Each guide pulley of a wire saw needs a part at its front that holds the bearings on the axle and shields them.
- Datum is the front face of the bearing's inner ring, which stands still and measures 15 mm inside and 20.4 mm outside.
- The axle ends 0.2 mm behind that face.
- An M8 cap screw on the axis, with a head 13 mm across, pulls this part against the ring.
- The bearing's outer ring, 32 mm in diameter, and the hub round it, 44 mm in diameter, turn at up to 3180 rpm. Their front faces are level with the datum and must not be touched.
- Spray of water with 5% concentrate and fine swarf flies about the pulley.
- We need 600 a year, ten for each machine.

The cap presses on a ring that stands still and covers one that turns, so it has two steps. I turn it from 304 bar, which resists the coolant, and part it off.

The inner step is 19 mm in diameter and 1 mm high. It is smaller than the inner ring's 20.4 mm, so it can't rub on the outer ring. As the axle ends 0.2 mm lower, the screw's force goes into the ring.

The outer step is a disc of 35 mm, 2 mm thick. It overlaps the 32 mm bearing by 1.5 mm all round and runs 1 mm clear of the turning faces. Spray can't hit the bearing straight from the front, and nothing rubs. It is a shield, not a seal.

The hole of 8.5 mm clears the M8 screw, whose head bears on the flat front.

The part in OpenSCAD (millimetres):

```openscad
// Pulley cap. The inner ring's front face, the datum, is at z = 11; z points to the front.

$fn = 96;

PULLEY_SCREW_HOLE = 8.5;

edge = 0.3;

boss_d = 19;
cap_d = 35;

bottom = 11;
shoulder = 12;
top = 14;

// Half section as (radius, z), its square outside corners chamfered by edge.
module half() {
    bore = PULLEY_SCREW_HOLE / 2;
    boss = boss_d / 2;
    cap = cap_d / 2;

    polygon([
        // boss
        [boss - edge, bottom],
        [boss, bottom + edge],
        [boss, shoulder],
        // cap
        [cap - edge, shoulder],
        [cap, shoulder + edge],
        [cap, top - edge],
        [cap - edge, top],
        // screw hole
        [bore + edge, top],
        [bore, top - edge],
        [bore, bottom + edge],
        [bore + edge, bottom]
    ]);
}

rotate_extrude() half();
```
